Food travels in a robot's bay, and some of it will spill. Please design a loose tray for the bay's floor that staff can lift out and wash. The goods stand on it, up to 10 kg, and it should hold 0.4 litre while the robot is on an 8 degree ramp, nose up or down.

Datum: the robot's upright axis and the top of the bay's floor. The floor is 282 mm wide, and rounds up into its side walls with R8. Its back wall is at y -169, and the front edge is an arc of radius 167 round the axis. A sill along that arc stands 18 mm high, and the tray comes out over it.

Four screw heads, 7.6 mm across and 2.2 high, lie at x ±100, y -110 and 50. A drain hole is at x 85, y 128, and overflow must find its way there. Soup may be hot. 1,500 a year.

In an open tray 330 mm long and 9 deep, an 8 degree slope would send the soup to one end and over the rim. So I divide it into cells by baffles, 32 mm apart along the slope and 44 across it. Each cell is 9 mm deep and keeps a mean of 9 − 30 × tan 8°/2 = 6.9 mm. Over about 0.072 m² that's 0.5 litre, once it has spread.

But nothing makes it spread. With a rim no higher than the baffles, a bowl that tips over in the middle on the ramp fills about three columns of five cells, 15 × 8.7 ml = 0.13 litre, and the rest goes over the rim to the drain. That misses the 0.4 litre by 0.27. So the rim stands 20 mm above the baffles, 35 mm over the bay's floor. Soup then pools above the baffles at the low end, up to 20 / tan 8° = 142 mm from the rim. The rounded front holds less than the back: 0.032 m², with a mean of 8.2 mm in the cells, baffles deducted, and 8.8 mm above them. That's 0.54 litre, or 0.4 with goods standing in half of the pool, and the tray still lifts out over the sill.

The goods stand on the baffles, which keeps them above the liquid on level ground. Those at the low end of a ramp stand up to 20 mm deep in it. The baffles are 1.8 mm thick, with draft.

The tray is moulded in polypropylene, which stands hot soup and the dishwasher. It's 270 wide with R12 corners, and stays 4 mm behind the sill, which leaves a gutter for overflow.

A foot ring and runners lift it by 3 mm over the screw heads and carry the load down. Gaps of 16 mm in them let the overflow run beneath to the drain. From a rim of this height soup could leap the 18 mm sill, so I ask the sill's designer to raise it by 20 mm, to 38. With 35 mm of total height the tray then lies 3 below the sill's edge, which turns the overflow into the gutter.

The part in CadQuery (millimetres):

```python
"""Spill tray. z = 0 is the underside of its own floor, 3 above the bay's floor; its feet reach down to -3."""

import math

import cadquery as cq

DRAFT = 1
BAY_W = 282
BAY_BACK = -169
BAY_MOUTH_R = 167
SPILL_W, SPILL_H, SPILL_T, SPILL_RUNNER, SPILL_PITCH, SPILL_RIB, SPILL_FOOT = 270, 32, 3, 3, 44, 1.8, 1.6
BAFFLE_PITCH, BAFFLE_TOP, SPILL_GUTTER, SPILL_GAP = 32, 12, 4, 16  # the rim stands 20 above the baffles, and keeps 0.54 l at the low end on 8 degrees; what slops over runs under it, through gaps in its foot


def spill_outline(inset=0, z=0):
    x, y = SPILL_W / 2 - inset, -BAY_BACK - 2 - inset
    mouth_r = BAY_MOUTH_R - SPILL_GUTTER - inset
    corner_r = 12 - inset
    cx = x - corner_r  # centre of the rounding between side and mouth
    cy = math.sqrt((mouth_r - corner_r) ** 2 - cx**2)
    ax, ay = (c * mouth_r / (mouth_r - corner_r) for c in (cx, cy))
    return (
        cq.Workplane("XY", origin=(0, 0, z))
        .moveTo(-cx, -y)
        .lineTo(cx, -y)
        .tangentArcPoint((x, corner_r - y), relative=False)
        .lineTo(x, cy)
        .tangentArcPoint((ax, ay), relative=False)
        .threePointArc((0, mouth_r), (-ax, ay))
        .tangentArcPoint((-x, cy), relative=False)
        .lineTo(-x, corner_r - y)
        .tangentArcPoint((-cx, -y), relative=False)
        .close()
    )


def spill_form(inset=0):
    return spill_outline(inset, SPILL_H + inset).extrude(-SPILL_H, taper=2)  # the foot ring stays under the wall


def spill_cells():
    """The hollow of the tray, parted by baffles on which the goods stand."""
    cells = spill_form(SPILL_T)
    for pitches, counts, size in (((1, BAFFLE_PITCH), (1, 9), (BAY_W, SPILL_RIB)), ((SPILL_PITCH, 1), (6, 1), (SPILL_RIB, 2 * BAY_MOUTH_R))):
        baffles = (
            cq.Workplane("XY", origin=(0, 0, SPILL_T))
            .rarray(*pitches, *counts)
            .rect(*size)
            .extrude(BAFFLE_TOP - SPILL_T, taper=DRAFT)
        )
        cells = cells.cut(baffles)
    return cells


runners = cq.Workplane("XY").rarray(SPILL_PITCH, 1, 5, 1).rect(SPILL_RIB, 2 * BAY_MOUTH_R).extrude(-SPILL_RUNNER)
bays = spill_outline(SPILL_FOOT + SPILL_RIB).extrude(-SPILL_RUNNER).cut(runners)
gaps = cq.Workplane("XY").rarray(1, 2 * BAFFLE_PITCH, 1, 5).rect(BAY_W, SPILL_GAP).extrude(-SPILL_RUNNER)

# a foot ring under its wall and runners lift it over the screw heads
foot = spill_outline(SPILL_FOOT).extrude(-SPILL_RUNNER).cut(bays).cut(gaps)

result = spill_form().cut(spill_cells()).union(foot)
```
